Each leaf of a robot's battery hatch is held shut by a magnet, and the magnet needs something to sit on in the middle of the open hatch. That is this part; twenty a year.

Measure heights from the hatch's lower edge. The opening is 84 mm high. The frame round it has an M3 thread 9 mm below that edge and another 4 mm above the upper one, in line, reached from inside. The hull's floor is at -16 mm and its lid at 92 mm.

The magnet is 50 × 13.5 × 5 mm, with two countersunk M3 holes 40 mm apart. It must be centred at 39.5 mm height, its back level with the frame's inner face, and it pulls with 180 N. To one side, 9.5 mm from the threads' line, stands the battery tray. Inward there are 6 mm before the next unit's foot, whose top is at -13 mm; the unit itself stands 15 mm off.

A plain flat bar across the opening does this. It lies on the frame's inner face, which puts the magnet's back exactly in that plane.

I saw it from 15 × 5 mm 6061 bar, 104 mm long, and drill it in a jig. At 15 mm it carries the magnet's full width and stays 2 mm from the battery tray. At 5 mm it leaves 1 mm inward. The heads of the frame's screws stand further in than that, but the lower one passes 1 mm above the foot.

The pull reaches the bar through the magnet's two screws, 90 N each, 28.5 mm from the end holes. That is 2,565 N mm. Across a threaded hole, 12 × 5² / 6 = 50 mm³ remains, so the stress is 51 MPa, far below what 6061 yields at.

Holes of 3.4 mm, 97 mm apart, take the screws into the frame. Two M3 threads, 40 mm apart, take the magnet with ten turns each. The bar is symmetrical, so it fits either way up and at all four leaves.

The model, in CadQuery:

```python
"""Catch post."""

import cadquery as cq

CLEARANCE = {2.5: 2.9, 3: 3.4, 4: 4.5, 5: 5.5, 6: 6.6}
CATCH_POST = (15, 104, 5)
CATCH_POST_HOLE = 48.5
MAGNET_HOLE = 20

CATCH_POST_SCREWS, MAGNET_SCREWS = ([(0, side * y) for side in (-1, 1)] for y in (CATCH_POST_HOLE, MAGNET_HOLE))


def make_catch_post():
    """Across the hatch, beside the battery. Its magnet holds a leaf on its seal with 15 N m, against the foam's 6 N m; the latches draw the seam shut.
    Drawn lying down: y is up, y = 0 is 39.5 mm above the hatch's lower edge, and the face at z = 5 lies on the frame."""
    return (
        cq.Workplane("XY")
        .box(*CATCH_POST, centered=(True, True, False))
        .faces(">Z")
        .workplane(origin=(0, 0, 0))
        .pushPoints(CATCH_POST_SCREWS)
        .hole(CLEARANCE[3])
        .faces(">Z")
        .workplane(origin=(0, 0, 0))
        .pushPoints(MAGNET_SCREWS)
        .hole(3)
    )


result = make_catch_post()
```
